Design the front end piece of a solenoid: it bolts the unit to its machine and guides the rod. Datum is the steel housing's front face.

The housing bore is 94 H7, 20.5 mm deep; its rim will be staked inward at the front. The yoke's face, the axial stop, is at 20 mm, with a 3.5 mm hole 34 mm off the axis for a 3 mm spring pin that is pressed into this piece. The machine brings four M8 screws on a 70 mm circle, the nearest 45° round from the pin, and must clamp this piece only.

A 12 mm rod runs in a 12 × 14 × 12 mm bush behind a 12 × 18 × 3 mm wiper. Pulled in, its M12 thread and lock nut reach 1 mm inside the datum, or 2.5 mm on a hard landing. The 46 mm armature rests at 11 mm on a 5 mm buffer, 36 mm outside and 23 mm inside; its front has a recess 24 mm wide and 14.5 mm deep, whose last 3 mm hold a 16 mm collar on the rod.

Outward load is 300 N, temperature 112 °C, sealing IP54. Yearly need: 600.

The press fit must hold from cold to 112 °C, so the cover is steel like the housing: 11SMnPb30, turned, with the well and holes milled. The 94.08 mm land is 7.5 mm long. Behind it, a 93.8 mm pilot carries the groove for a 90 × 2 mm O-ring, squeezed 22 %.

The face stands 0.5 mm proud of the housing, so the machine clamps the cover alone. A 90 mm step, 4 mm behind the datum, gives the staked rim something to hold.

The armature's end and the buffer sit in a 48 mm well round a 22 mm boss. The boss holds the bush and reaches into the armature's recess, which saves length. A 23 mm recess at the front, 3 mm deep from the datum, lets the lock nut in. The wiper sits behind it, clear of the thread.

The M8 threads are 13 mm deep in blind holes, so they open no path for dust.

The model, in build123d:

```python
"""Front cover. Mounting face and front bearing. Steel like the housing, so that its press fit holds hot and cold."""

import math
from build123d import *

EDGE = 0.5  # edge break and small lead-in
LEAD_IN = 1  # lead-in of the large seats
PRESS = 0.08  # interference of the cover in the housing
BODY_D = 100
END_SEAT_D = 94
REBATE_D = 90  # step that the staked rim holds
REBATE_L = 4
KEY_D = 3
COVER_PIN_SUNK = 8
COVER_PIN_R = 34
COVER_L = 20
COVER_PROUD = 0.5  # the mounting screws pull on the cover alone, not on the stakes
COVER_LAND_X = 11.5  # end of the press land
COVER_PILOT_D = 93.8
SEAL_X = 15.5
GROOVE_D = 90.9  # ISO 3601-2, static: 22 % squeeze
GROOVE_W = 2.7
NUT_ROOM_D = 23  # takes an ISO 4032 M12 lock nut that is run to the thread's end
NUT_ROOM_X = 3
WELL_D = 48  # the armature's front end rests in a well round the bearing boss
WELL_X = 6
BOSS_D = 22
MOUNT_HOLES = 4
MOUNT_PCD = 70
MOUNT_ANGLE = 45
MOUNT_THREAD = 8  # ISO metric M8 for the machine's screws
MOUNT_DRILL = 6.8
MOUNT_THREAD_L = 13
MOUNT_DRILL_L = 16.5
BUSH_D = 14  # ISO 3547 wrapped bush 12 x 14 x 12
BUSH_L = 12
WIPER_D = 18
WIPER_DEPTH = 6.5  # keeps the lip clear of the thread when the rod is in
ROD_HOLE_D = 12.5
FRONT_BUSH_X = COVER_L - BUSH_L


def half_section(*corners):
    """Half the section of a round piece, from corners given as (x, diameter)."""
    return Face(Wire.make_polygon([(x, d / 2, 0) for x, d in corners]))


def rims(piece, *places):
    """The circular edges of a round piece at places given as (x, diameter)."""
    return [edge for edge in piece.edges().filter_by(GeomType.CIRCLE)
            if any(math.dist((edge.arc_center.X, 2 * edge.radius), place) < 0.001 for place in places)]


face_x, land_d = -COVER_PROUD, END_SEAT_D + PRESS
with BuildPart() as cover:
    revolve(half_section((face_x, NUT_ROOM_D), (face_x, REBATE_D), (REBATE_L, REBATE_D), (REBATE_L, land_d),
                         (COVER_LAND_X, land_d), (COVER_LAND_X + EDGE, COVER_PILOT_D), (COVER_L, COVER_PILOT_D),
                         (COVER_L, BUSH_D), (FRONT_BUSH_X, BUSH_D), (FRONT_BUSH_X, ROD_HOLE_D), (WIPER_DEPTH, ROD_HOLE_D),
                         (WIPER_DEPTH, WIPER_D), (NUT_ROOM_X, WIPER_D), (NUT_ROOM_X, NUT_ROOM_D)), Axis.X)
    chamfer(rims(cover, (COVER_L, COVER_PILOT_D)), LEAD_IN)
    chamfer(rims(cover, (face_x, NUT_ROOM_D), (face_x, REBATE_D), (NUT_ROOM_X, WIPER_D), (COVER_L, BUSH_D)), EDGE)
    for x, outside, inside, width in ((SEAL_X - GROOVE_W / 2, BODY_D, GROOVE_D, GROOVE_W), (WELL_X, WELL_D, BOSS_D, COVER_L)):
        with BuildSketch(Plane.YZ.offset(x)):
            Circle(outside / 2)
            Circle(inside / 2, mode=Mode.SUBTRACT)
        extrude(amount=width, mode=Mode.SUBTRACT)
    for d, depth in ((MOUNT_DRILL, MOUNT_DRILL_L), (MOUNT_THREAD, MOUNT_THREAD_L)):
        with BuildSketch(Plane.YZ.offset(face_x)):
            with PolarLocations(MOUNT_PCD / 2, MOUNT_HOLES, MOUNT_ANGLE):
                Circle(d / 2)
        extrude(amount=depth, mode=Mode.SUBTRACT)
    with BuildSketch(Plane.YZ.offset(COVER_L)):
        with Locations((COVER_PIN_R, 0)):
            Circle(KEY_D / 2)
    extrude(amount=-COVER_PIN_SUNK, mode=Mode.SUBTRACT)

result = cover.part
```
